A washing line stands on twelve screw feet when its tanks are full, and this part joins one foot to the frame. The frame's base rail is a box tube 50 mm wide with its underside 190 mm above the floor; the foot's M20 x 1.5 screw stands 60 mm inward of the rail's centreline, rises past the underside beside the rail, and is locked by a nut from below. Each foot carries 9 kN on average, but on an uneven floor one may take its full rating of 25 kN. Nothing may stick out beyond the rail's outer face. The place is wet, and 36 are needed a year.

The foot stands 35 mm clear of the rail's inner face, so the part is a short cantilever welded under the rail. I make it a flat plate, 70 x 110 x 20 mm, cut by laser from stainless steel 304 and tapped in a jig.

Thickness follows from bending at the rail's face: 25,000 N × 35 mm over 70 × 20² / 6 gives 188 MPa, under the 205 MPa yield. At 16 mm it would reach 293 MPa and bend. The same 20 mm gives the M20 screw a thread one diameter long, with no nut to weld on.

The hole goes right through, so the screw can rise beside the rail as the foot is wound in. The plate covers 40 of the rail's 50 mm and stops 10 mm short of its outer face, which leaves a ledge for the weld. Its corners are rounded to 10 mm.

The model, in build123d:

```python
"""Jack pad. The screw's axis is the z axis, +y points to the rail's outer face, and the top, at z = 10, lies against the rail's underside.
OUTER_Y (the rail's outer face) and JACK_Y (the screw) are measured from the middle of the line."""

from build123d import *

CUT = Mode.SUBTRACT
OUTER_Y = 1050
JACK_Y = 965


def anticlockwise(points):
    turn = sum(a[0] * b[1] - b[0] * a[1] for a, b in zip(points, points[1:] + points[:1]))
    return points if turn > 0 else points[::-1]


def plate(outline, t, *holes, radius=0):
    """A flat piece about z = 0. outline: (w, h) or a list of corners; holes: (diameter, places)."""
    with BuildPart() as part:
        with BuildSketch() as shape:
            if isinstance(outline, tuple):
                Rectangle(*outline)
            else:
                Polygon(*anticlockwise(outline), align=None)
            if radius:
                fillet(shape.vertices(), radius)
            for d, at in holes:
                with Locations(*at):
                    Circle(d / 2, mode=CUT)
        extrude(amount=t / 2, both=True)
    return part.part


result = plate([(-35, -35), (35, -35), (35, OUTER_Y - JACK_Y - 10), (-35, OUTER_Y - JACK_Y - 10)], 20, (20, [(0, 0)]), radius=10)
```
